Presses an idler wheel against a 1.75 mm filament, and opens by thumb to free it.

- Datum: the axis of a fixed 3 mm pivot pin and the floor of the slot the lever swings in. x points outward, y up.
- Slot: 16 mm wide, its inner wall at x = -4.8, its top at y = 36.5. Above that only x > -0.8 is free. On the idler wheel's axis the inner wall has a round recess, 11 mm across, over the slot's full width. Below, the slot is open down to what the housing stands on, at y = -5.
- Idler wheel: 9.5 mm across, 10 mm long, from 3 to 13 mm above the floor. Its axis is at x = -3.8, y = 10.3, on a 2.95 mm ground pin. With no filament in, it must come no closer to the driven wheel.
- A spring, 6 mm across, pushes inward at y = 31, 11.5 mm above the floor: 12 N in use, 32 N with the lever fully open, 49 N when solid. An M3 screw runs through its middle.
- It opens by 6.5°. The housing's top is at y = 46, with a tube collet up to y = 52.
- Indoors, near a warm motor. 600 a year.

Wheel and spring lie on the same side of the pivot, the spring three times as far out, so the lever multiplies: 12 N x 31 / 10.3 gives 36 N on the filament.

The shape has a pocket, a boss and a thumb tab in one piece. At 600 a year I print it in PA12 powder and ream only the pin's hole, to 2.92 mm, so the pin is held by its fit.

- The body is 15.4 mm thick, which leaves 0.3 mm each side in the slot. The wheel's pocket is 10.6 mm across, between cheeks of 2.4 mm. Bending there is about 7 MPa in use and 30 MPa with the spring solid.
- A pad 0.5 mm high meets the slot's inner wall and keeps the wheels apart when no filament is in.
- The screw passes a slot of 4.6 x 3.6 mm, long enough for the tilt.
- The tab rises to y = 62, 10 mm past the collet. A thumb there needs under 20 N to open the lever fully.

The part in FreeCAD (millimetres):

```python
"""Feeder lever. The brief's datum, the pivot's axis at the slot's floor, lies at (20.3, -25, 9) here; z points away from the floor."""

import math
import FreeCAD as App
import Part
from FreeCAD import Vector

GEAR_MODULE = 0.5
PINION_TEETH = 17
GEAR_TEETH = 50
GEAR_ANGLE = -61.5
GEAR_C = GEAR_MODULE * (PINION_TEETH + GEAR_TEETH) / 2
WHEEL_AT = (GEAR_C * math.cos(math.radians(GEAR_ANGLE)), GEAR_C * math.sin(math.radians(GEAR_ANGLE)))
IDLER_AT = (WHEEL_AT[0] + GEAR_MODULE * PINION_TEETH, WHEEL_AT[1])
FEEDER_BOX = (-21, 25, -30, 21)
CASE_T = 9
LEVER_ROOM = (15.5, 11.5, 25)
PIVOT_AT = (20.3, -25)
THUMB_AT = (6, 20.5)
LEVER_X = (16, 24.5)
LEVER_TAB = (20, 37)
WHEEL_Z = 12
WHEEL_L = 10
IDLER_PIN_SEAT = 2.92


def block(x0, x1, y0, y1, z0, z1):
    return Part.makeBox(x1 - x0, y1 - y0, z1 - z0, Vector(x0, y0, z0))


def boss(x, y, z, d, height):
    return Part.makeCylinder(d / 2, height, Vector(x, y, z))


def hole(x, y, z, d, depth):
    return Part.makeCylinder(d / 2, depth, Vector(x, y, z - depth))


def window(x, y, z, length, r, depth):
    """A slot along y, cut from x towards -x."""
    s = length / 2 - r
    a, b = Vector(x, y - s, z - r), Vector(x, y + s, z - r)
    c, d = Vector(x, y + s, z + r), Vector(x, y - s, z + r)
    outline = Part.Wire([
        Part.LineSegment(a, b).toShape(),
        Part.Arc(b, Vector(x, y + s + r, z), c).toShape(),
        Part.LineSegment(c, d).toShape(),
        Part.Arc(d, Vector(x, y - s - r, z), a).toShape(),
    ])
    return Part.Face(outline).extrude(Vector(-depth, 0, 0))


z0, z1 = CASE_T + 0.3, LEVER_ROOM[2] - 0.3
lever = block(*LEVER_X, FEEDER_BOX[2] + 0.5, LEVER_ROOM[1] - 1, z0, z1)
lever = lever.fuse(block(LEVER_TAB[0], LEVER_X[1], 0, LEVER_TAB[1], z0, z1)).removeSplitter()  # for the thumb
tip = [e for e in lever.Edges if e.CenterOfMass.y > LEVER_TAB[1] - 0.01 and e.BoundBox.XLength > 1]
lever = lever.makeFillet(4, tip)
lever = lever.multiFuse([
    block(LEVER_ROOM[0], LEVER_X[0], -4, 1, z0, z1),  # keeps the wheels apart when no filament is in
    boss(*IDLER_AT, z0, 7, z1 - z0),
]).removeSplitter()
for tool in (
    hole(*IDLER_AT, WHEEL_Z + WHEEL_L + 0.3, 10.6, WHEEL_L + 0.6),
    hole(*IDLER_AT, z1, IDLER_PIN_SEAT, z1),
    hole(*PIVOT_AT, z1, 3.3, z1),
    window(LEVER_X[1], *THUMB_AT, 4.6, 1.8, 10),
):
    lever = lever.cut(tool)

result = lever.removeSplitter()
Part.show(result)
```
